With this piece the user presses vegetables down the chute of a food grater, with up to 50 N, onto a turning cutter that it must never touch, even if put in the wrong way round. Down from the chute's rim, which is 57 mm square outside, the chute is 49.4 mm square inside and narrows evenly to 42.4 mm front to back and 36.9 mm across at the cutter's axis, 146.5 mm down; its front and rear walls are furthest apart along their middle, where these sizes hold, and each closes in at 1° toward the sides; the cutting edges sweep a cone of 33.4 mm radius under the chute's centre that opens forward at 12°, and the rear wall has a groove 3.8 mm wide and 40.5 mm deep, reaching 27.9 mm from the centre. A cap, 56 mm square, closes the top with two 12 mm wide ledges, front and rear, 25.7 mm from the centre and 2.7 mm above its seat; it is washed by hand, 50,000 a year.

Polypropylene is cheap, safe with food and tough when dropped. The pusher is moulded as a deep cup with 1.8 mm walls, since a solid block would sink and cool slowly. It follows the chute's taper with 0.5 mm of play a side.

A 2.5 mm shoulder lands on the chute's rim and sets the depth. The tip is hollowed to the cutter's own cone, 2 mm outside the edges, so little food is left over.

That sloping tip makes direction matter. Turned front to back, its long side would stand over the cutter's wide end and reach about 7 mm into the edges. A rib 3 mm wide and 40 mm long under the shoulder prevents this. It fits only the groove in the rear wall, and otherwise lands on the rim with the tip 40 mm too high.

An upstand above the shoulder carries two barbs for the cap's ledges. Recesses in the shoulder's sides let a fingernail lift the cap.

CAD program (CadQuery, mm):

```python
"""Pusher. Upright, with z = 0 on the cutter's axis and x to the rear."""

from math import radians, tan
import cadquery as cq

CONE_START = 142
CONE_R = 28
CONE_ANGLE = 12
SLICER_WALL = 2.3
MOUTH = 225.5
CHUTE_Z = 183
CHUTE_H = 146.5
CHUTE_TOP, CHUTE_FOOT = (54, 54), (47, 41.5)  # along the axis and across it
PUSHER_PLAY = 0.5
PUSHER_GAP = 2
SHOULDER_T = 2.5
RIB_W, RIB_L, RIB_X = 3, 40, 26  # turned the wrong way, the pusher lands on this rib before it can wedge or reach the cutter
BLADE_PLAY = 1


def slope(angle):
    return tan(radians(angle))


def level(z):
    return cq.Workplane("XY", origin=(0, 0, z))


def cone_r(z, inset=0):
    return CONE_R - inset + (z - CONE_START) * slope(CONE_ANGLE)


EDGE_INSET = SLICER_WALL + BLADE_PLAY


def chute_section(height, grow, rounding):
    """The chute's outline at a height above the axis."""
    along, across = ((a + (b - a) * height / CHUTE_H) / 2 + grow for a, b in zip(CHUTE_FOOT, CHUTE_TOP))
    end = [(along - across * slope(1), -across), (along, 0), (along - across * slope(1), across)]  # ridged for draft
    points = end + [(-x, -y) for x, y in end]
    return cq.Sketch().polygon(points + points[:1]).vertices("<Y or >Y").fillet(rounding).reset()


def chute(low, high, grow, rounding):
    """A length of the chute, upright about z."""
    sections = [chute_section(h, grow, rounding).moved(cq.Location((0, 0, h))) for h in (low, high)]
    return cq.Workplane("XY").placeSketch(*sections).loft(ruled=True)


def cone(inset):
    """The cutter's cone, lying along its axis."""
    return cq.Workplane(
        obj=cq.Solid.makeCone(
            cone_r(CONE_START, inset),
            cone_r(MOUTH, inset),
            MOUTH - CONE_START,
            cq.Vector(CHUTE_Z - CONE_START, 0, 0),
            cq.Vector(-1, 0, 0),
        )
    )


fit, tip = -SLICER_WALL - PUSHER_PLAY, EDGE_INSET - PUSHER_GAP

pusher = chute(5, CHUTE_H, fit, 3).cut(cone(tip))

notches = (  # a fingernail lifts the cap here
    level(CHUTE_H)
    .pushPoints([(0, CHUTE_TOP[1] / 2 + 1.5), (0, -CHUTE_TOP[1] / 2 - 1.5)])
    .rect(19, 5.4)
    .extrude(SHOULDER_T)
    .edges("|Z")
    .fillet(1)
)
shoulder = level(CHUTE_H).placeSketch(chute_section(CHUTE_H, 1, 6)).extrude(SHOULDER_T).cut(notches)

rib = level(CHUTE_H).center(RIB_X - 2, 0).slot2D(4.4 + RIB_W, RIB_W).extrude(-RIB_L, taper=0.6)

# upstand with two barbs for the cap
upstand = level(CHUTE_H + SHOULDER_T).placeSketch(chute_section(CHUTE_H, -1.5, 3.5)).extrude(5.5, taper=1)
barb = (
    cq.Workplane("XZ")
    .polyline([(0, 0.15 - 1 / slope(35)), (1, 0.15), (1, 0.5), (0, 2.4)])
    .close()
    .extrude(6, both=True)
    .translate((CHUTE_TOP[0] / 2 - 2, 0, CHUTE_H + SHOULDER_T + 3))
)

hollow = chute(5, CHUTE_H + 10, fit - 1.8, 1.5).cut(cone(tip - 2))

result = (
    pusher.union(shoulder)
    .union(rib)
    .union(upstand)
    .union(barb)
    .union(barb.mirror("YZ"))
    .cut(hollow)
)
```
